When a drone comes down by parachute, up to 60 kN pulls aft on a beam across its tail, made of two equal plates, one over the other; 14 plates a year. Taking the middle pin as datum, the pins are M12 at 0 and ±55 mm across, the whole pull may come on the middle one, and the parachute release on it has a tang 16 mm thick between the plates. The plates' ends lie in two channels with 32 mm between their flanges and webs at ±196 mm, where M12 bolts pass at ±176 mm, 32 mm ahead of the datum and 12 mm behind it.

The channels leave 32 mm and the tang takes 16, so each plate can be 8 mm thick. Its strength must come from its depth along the pull. I make it 100 mm deep and 388 mm long, which leaves 2 mm to each web. Between the flanges a plain plate would have no play: 8 + 16 + 8 is the whole 32 mm, and sheet that runs a little thick wouldn't go in. So the last 36 mm of each end is milled on the outer face to 7.9 mm, or to suit the channels, for 0.2 mm of play in all.

Each plate takes 30 kN at the middle, 176 mm from the end bolts: 15,000 × 176 = 2.64 kN m. Through the pin hole the section modulus is about 12,700 mm³, so the stress is about 210 MPa. That would bend soft sheet, but 7075-T6 yields near 500 MPa. The pin presses on the hole with 30,000 / (8 × 12) = 313 MPa, which this alloy also stands.

The pins sit 40 mm from the rear edge, the side they pull towards, so they can't tear out. All seven holes are 12.5 mm. The plate is flat with rounded corners and is cut by laser before its ends are milled, and the same piece, turned over, serves above and below.

CAD program (FreeCAD, mm):

```python
"""Riser plate. Stations count aft from the tip of the drone's nose and x = -station, so the middle pin is at x = -8700, y = 0; z = 0 is the plate's underside."""

import FreeCAD as App
import Part
from FreeCAD import Vector

BOND = 0.15  # adhesive between a skin and what it lies on
BODY_SKIN = 2
CHANNEL_HOLES = 24
LONGERONS = {"lower": (270, BODY_SKIN + BOND), "upper": (310, 468), "nose": (190, 10), "camera": (190, 10), "tail": (200, 468)}  # y of the web's outer face, z of the underside
RISER_BEAM, RISER_BOLTS, RISER_PINS, SPOOL = (8640, 8740, 194, 8), (8668, 8712), (8700, (-55, 0, 55)), (32, 12.5)  # two plates in the tail longerons: stations, half span, thickness; the middle pin holds the drogue release
MILLED_END = (36, 0.1)  # length and depth, off the outer face, for play between the channels' flanges; that is the underside, and the upper plate is turned over
BEAM_ENDS = [(-station, side * (LONGERONS["tail"][0] - CHANNEL_HOLES)) for station in RISER_BOLTS for side in (1, -1)]
BEAM_PINS = [(-RISER_PINS[0], y) for y in RISER_PINS[1]]


def make_riser_plate():
    first, last, half, thickness = RISER_BEAM
    plate = Part.makeBox(last - first, 2 * half, thickness, Vector(-last, -half, 0))
    corners = [e for e in plate.Edges if e.BoundBox.ZLength > thickness / 2]
    plate = plate.makeFillet(8, corners)
    cuts = [Part.makeCylinder(SPOOL[1] / 2, thickness + 2, Vector(x, y, -1)) for x, y in BEAM_ENDS + BEAM_PINS]
    length, depth = MILLED_END
    for side in (1, -1):
        cuts.append(Part.makeBox(2 * (last - first), 2 * length, 2 * depth, Vector(-(first + last) / 2 - (last - first), side * half - length, -depth)))
    for tool in cuts:
        plate = plate.cut(tool)
    return plate.removeSplitter()


result = make_riser_plate()
Part.show(result)
```
